The plate sits between a silicone pad of 54 suction cups and the manifold above it. It houses a loose ball for each cup, which must rise and shut when that cup draws about 0.5 L/min of free air. Heights are from its underside.

- Pad: nipples 3.7 x 1.4, nine by six at 4.5 pitch, pushed in by hand. Each cup pulls on a 3.0 circle; the vacuum should hold the pad harder than that.
- Manifold: pocket 39.6 x 27.6, R2, with its rim seated at 4.
- Balls: 1.5, steel. Seats 0.8 wide, nine by six at 4.4 x 3.7, lying 0.55 above the top at 6.8.
- M2 screws at (±15.5, ±11.5), tips at 3.8.
- Dowels 2 x 6 at (6.6, 11.5) and (-6.6, -11.5), standing out 3.
- Supply -50 to -70 kPa, always face down.
- 1,500 a year.

Two hole patterns that do not line up have to meet inside 6.8 mm. From below, ports of 3.3 x 1.8 grip the nipples by 0.4 mm. They are wider than the 3.0 lip circle, so vacuum holds the pad harder than the work pulls it. From above, each ball has a pocket of 2 x 2. The ring round the ball is 1.4 mm², small enough for the air to lift it; the exact flow is to be tested.

A 0.8 inlet joins pocket and port. It sits 0.55 off the pocket's centre. The ball can roll only 0.25, so it never sits square on the inlet and shuts it. Even at the corners the inlet's centre falls within the port.

The land is 39.4 x 27.4 and centres the manifold. Blind threads leave 0.8 mm of metal above the ports' level.

The part is milled from 6061-T6. Everything that places the valves is cut from above in one set-up, and the ports from below.

The part in FreeCAD (millimetres):

```python
"""Valve plate."""

import math
import FreeCAD as App
import Part
from FreeCAD import Vector

BREAK = 0.3  # edge break and lead-in
FINE_BREAK = 0.2
DEBURR = 0.1
CUP_COLUMNS, CUP_PITCH = 9, 4.5
CUP_ROWS = 6  # rows in all
PLATE_L, PLATE_W, PLATE_T = 41.5, 29.5, 4
LAND_L, LAND_W, LAND_H, LAND_R = 39.4, 27.4, 2.8, 2  # pilot that enters the manifold
PORT_D, PORT_DEPTH = 3.3, 1.8  # wider than a lip's bore, so that the vacuum holds the pad harder than the work can pull it
VALVE_PITCH_X, VALVE_PITCH_Y = 4.4, 3.7  # closer than the cups, to clear the screws
POCKET_D, POCKET_DEPTH = 2, 2  # 0.75 L/min past the ball lifts it onto its seat, or 0.5 L/min of free air at -60 kPa
INLET_D, INLET_OFFSET, INLET_DEPTH = 0.8, 0.55, 5.1  # off centre, so that the resting ball leaves it open
DOWEL_D = 2
DOWEL_DEPTH = 3
DOWEL_SEAT = 2.03  # reamed slip fit in plate and seat sheet; the manifold shuts the dowels in
DOWEL_DRILL = 1.8
DOWEL_DRILL_DEPTH = 3.6
SCREW_X, SCREW_Y = 15.5, 11.5
SCREW_D = 2
SCREW_PITCH = 0.4
SCREW_TAP_DEPTH, SCREW_DRILL_DEPTH = 3.6, 4.2  # 3 is engaged


def grid(pitch_x, pitch_y):
    """One place for each cup, row by row."""
    return [((i - (CUP_COLUMNS - 1) / 2) * pitch_x, (j - (CUP_ROWS - 1) / 2) * pitch_y) for j in range(CUP_ROWS) for i in range(CUP_COLUMNS)]


def holes(places, z, direction, radius, depth, rim=None):
    """Blind holes from height z, with a 90 degree countersink if a rim radius is given."""
    hole = Part.makeCylinder(radius, depth, Vector(0, 0, 0), direction)
    if rim:
        hole = hole.fuse(Part.makeCone(rim, 0, rim, Vector(0, 0, 0), direction))
    return [hole.translated(Vector(x, y, z)) for x, y in places]


CUPS = grid(CUP_PITCH, CUP_PITCH)
VALVES = grid(VALVE_PITCH_X, VALVE_PITCH_Y)
INLETS = [(x, y + math.copysign(INLET_OFFSET, y)) for x, y in VALVES]
SCREWS = [(i * SCREW_X, j * SCREW_Y) for i, j in ((-1, -1), (1, -1), (1, 1), (-1, 1))]
DOWELS = [(i * 1.5 * VALVE_PITCH_X, i * SCREW_Y) for i in (-1, 1)]
UP, DOWN = Vector(0, 0, 1), Vector(0, 0, -1)

top = PLATE_T + LAND_H
plate = Part.makeBox(PLATE_L, PLATE_W, PLATE_T, Vector(-PLATE_L / 2, -PLATE_W / 2, 0))
land = Part.makeBox(LAND_L, LAND_W, LAND_H, Vector(-LAND_L / 2, -LAND_W / 2, PLATE_T))
land = land.makeFillet(LAND_R, [e for e in land.Edges if abs(e.Length - LAND_H) < 1e-6])
land = land.makeChamfer(BREAK, [e for e in land.Edges if e.CenterOfMass.z > top - 0.01])
plate = plate.fuse(land).removeSplitter()

plate = plate.cut(holes(CUPS, 0, UP, PORT_D / 2, PORT_DEPTH, PORT_D / 2 + DEBURR))
plate = plate.cut(holes(INLETS, top, DOWN, INLET_D / 2, INLET_DEPTH))
plate = plate.cut(holes(VALVES, top, DOWN, POCKET_D / 2, POCKET_DEPTH, POCKET_D / 2 + DEBURR))
plate = plate.cut(holes(SCREWS, top, DOWN, SCREW_D / 2, SCREW_TAP_DEPTH))
plate = plate.cut(holes(SCREWS, top, DOWN, (SCREW_D - SCREW_PITCH) / 2, SCREW_DRILL_DEPTH))
plate = plate.cut(holes(DOWELS, top, DOWN, DOWEL_SEAT / 2, DOWEL_DEPTH, DOWEL_D / 2 + FINE_BREAK))
plate = plate.cut(holes(DOWELS, top, DOWN, DOWEL_DRILL / 2, DOWEL_DRILL_DEPTH))

result = plate.removeSplitter()
Part.show(result)
```
